- Connects a short steel tube, through which a vacuum chamber is vented, to a port in the chamber's aluminium wall.
- Datum: port axis and the wall's face. The port is a flat recess, 48.3 mm across and 0.85 mm deep, round a 35 mm bore.
- A split clamping ring, 31 mm bore, presses on this part from outside at 9.5 mm from the wall.
- The tube is 27 mm outside and 24 mm inside; its end stands 5 mm from the wall. The joint to it is permanent and leak-tight.
- The tube carries a hand valve, so it must stand square.
- Vacuum of 1e-3 Pa inside; the aluminium must not be scarred when the part is taken off.
- 20 a year.

The port's aluminium should meet only rubber and flat steel. So the face is flat, and an O-ring lies in a groove in it. The ring, 39 x 2 mm, is stretched onto the groove's 40 mm inner wall so that it stays in while the part is offered up. The groove is 1.5 mm deep: steel seats on the recess floor, and the rubber is squeezed by about a quarter.

The part is a disc 48.2 mm across and 10.35 mm thick, turned from 304L, which can be welded without losing its corrosion resistance. A socket of 27.1 mm, 4.5 mm deep, holds the tube square for welding, and the 24 mm bore runs on flush with it. The weld is made from the inside, so the socket's narrow gap lies on the air side and can't leak slowly into the vacuum.

CAD program (FreeCAD, mm):

```python
"""Vent flange."""

import FreeCAD as App
import Part
from FreeCAD import Vector

EDGE = 0.3
CF_RECESS = 48.3
WELD_SEAT, SLIP_FIT = 5, 0.1  # from the wall's face, z = 0, to the floor of a tube's socket; the play of a spigot
INSERT_BACK = 9.5
INSERT_D = CF_RECESS - SLIP_FIT
PORT_FLOOR = 0.85  # depth of the port's recess, on whose floor the part seats
PORT_RING_FITTED = (40, 2)
PORT_GROOVE = (2.7, 1.5)
ADAPTER_D = 27
ADAPTER_BORE = 24
FLIP = App.Rotation(Vector(1, 0, 0), 180)


def rims(piece, diameter):
    """The round edges of that diameter, from the lowest up."""
    edges = [e for e in piece.Edges
             if isinstance(e.Curve, Part.Circle) and abs(2 * e.Curve.Radius - diameter) < 0.001]
    return sorted(edges, key=lambda e: e.CenterOfMass.z)


def face_groove(ring, groove):
    """An O-ring's groove, down from z = 0. The ring lies against its inner wall, on the side of the vacuum."""
    bore, (width, depth) = ring[0], groove
    base = Vector(0, 0, -depth)
    return Part.makeCylinder(bore / 2 + width, depth, base).cut(Part.makeCylinder(bore / 2, depth, base))


def port_insert(back=INSERT_BACK):
    """The solid insert of a rotatable flange. Its flat face seats on a port's floor, and carries the O-ring."""
    seat = Vector(0, 0, -PORT_FLOOR)
    body = Part.makeCylinder(INSERT_D / 2, back + PORT_FLOOR, seat)
    groove = face_groove(PORT_RING_FITTED, PORT_GROOVE)
    body = body.cut(groove.transformed(App.Placement(seat, FLIP).toMatrix()))
    return body.makeChamfer(EDGE, rims(body, INSERT_D))


blank = port_insert()
bore = ADAPTER_BORE
socket = ADAPTER_D + SLIP_FIT
floor = WELD_SEAT

back = INSERT_BACK
flange = blank.cut(Part.makeCylinder(bore / 2, back + PORT_FLOOR, Vector(0, 0, -PORT_FLOOR)))
flange = flange.cut(Part.makeCylinder(socket / 2, back - floor, Vector(0, 0, floor)))
flange = flange.makeChamfer(EDGE, [rims(flange, socket)[-1]])

result = flange
Part.show(result)
```
